Two of these serve each relay, one at each end of the coil, so 2,000,000 are needed a year. Each joins a harness receptacle to a coil pin and to one lead of a resistor, and carries about 0.2 A. Measured from the base's outer face (z = 0) and the blade's centreline, the blade is 6.3 x 0.8 mm to ISO 8092 and stands out 11 mm. The base offers a 6.4 x 0.9 mm slot, a seat at z = 2.4 and a flat outer face at z = 0. The pin, 1 mm thick, comes down on the centreline to z = 5.0; the resistor's 0.6 mm lead crosses the strip 2.6 mm to one side, at z = 4.3. Both are soldered. The coil's wire wraps begin at z = 7.4. A receptacle pushes or pulls with 60 N, and the press tools can't coin metal.

Both positions can share one shape if it is symmetrical, so a lead can lie on either side. It is a flat blank of 0.8 mm C260 brass without bends, which needs only a simple piercing and blanking die.

Above the shoulders the strip narrows to a post 4.6 mm wide. This leaves a step at z = 4 on each side, and the resistor's lead rests on one of them with its centre at 4.3. The step's inner corner has the lead's own 0.3 mm radius.

The post ends at z = 6.8, below the wire wraps. A fork slot 1.1 mm wide runs down to 4.8, so the pin drops in from above and overlaps it by 1.8 mm for soldering.

Shoulders 1.25 mm wide take the pull. A tongue 2 mm wide is lanced out after fitting and bears on the base's outer face, at about 55 MPa under 60 N. The staking tool also thins the blade's tip.

The model, in CadQuery:

```python
"""Coil terminal. Blades 85 and 86: the fork takes a coil pin, the step beside it a lead of the resistor."""

import cadquery as cq

BLADE_W, BLADE_T, BLADE_L = 6.3, 0.8, 11
TIP, TIP_COIN, DETENT_D, DETENT_Z = 1, 0.2, 1.7, -7
LUG_W, LUG_L, LUG_H = 2, 0.9, 0.6  # the tongue lanced from 85 and 86
EDGE_R = 0.4
SHOULDER = 1.25
SEAT_Z = 2.4
STEP_Z, POST_W, POST_TOP, FORK_W, FORK_Z = 4, 4.6, 6.8, 1.1, 4.8
RESISTOR_LEAD_D = 0.6
BLADE = [(BLADE_W / 2 - TIP, -BLADE_L, EDGE_R), (BLADE_W / 2, TIP - BLADE_L, EDGE_R)]
SHOULDERED = BLADE + [(BLADE_W / 2, SEAT_Z, EDGE_R), (BLADE_W / 2 + SHOULDER, SEAT_Z, EDGE_R)]
COIL_TERMINAL = SHOULDERED + [(BLADE_W / 2 + SHOULDER, STEP_Z, EDGE_R), (POST_W / 2, STEP_Z, RESISTOR_LEAD_D / 2),
                              (POST_W / 2, POST_TOP, EDGE_R), (FORK_W / 2, POST_TOP, EDGE_R), (FORK_W / 2, FORK_Z, EDGE_R)]


def mirrored(half):
    return [(-x, y, r) for x, y, r in reversed(half)]


def wedge(face_y, top_z, width, length, height):
    """A lug or dent on a blade's face that grows toward the base."""
    return (
        cq.Workplane("YZ")
        .polyline([(face_y, top_z - length), (face_y, top_z), (face_y - height, top_z)])
        .close()
        .extrude(width / 2, both=True)
    )


corners = COIL_TERMINAL + mirrored(COIL_TERMINAL)
terminal = (
    cq.Workplane("XZ", origin=(0, BLADE_T / 2, 0))
    .polyline([(x, z) for x, z, r in corners])
    .close()
    .extrude(BLADE_T)
)
for x, z, r in corners:
    terminal = terminal.edges(cq.selectors.NearestToPointSelector((x, 0, z))).fillet(r)

# the blade's detent hole and its lead-in
detent = cq.Workplane("XZ").center(0, DETENT_Z).circle(DETENT_D / 2).extrude(BLADE_T, both=True)
coin = (
    cq.Workplane("YZ")
    .polyline([(BLADE_T / 2 - TIP_COIN, -BLADE_L), (BLADE_T / 2, -BLADE_L), (BLADE_T / 2, TIP - BLADE_L)])
    .close()
    .extrude(BLADE_W / 2, both=True)
)
terminal = terminal.cut(detent).cut(coin).cut(coin.mirror("XZ"))

# the tongue is pushed through from the outer face, and its end bears on the base
terminal = terminal.cut(wedge(BLADE_T / 2, 0, LUG_W, LUG_L, LUG_H))
terminal = terminal.union(wedge(-BLADE_T / 2, 0, LUG_W, LUG_L, LUG_H))

result = terminal
```
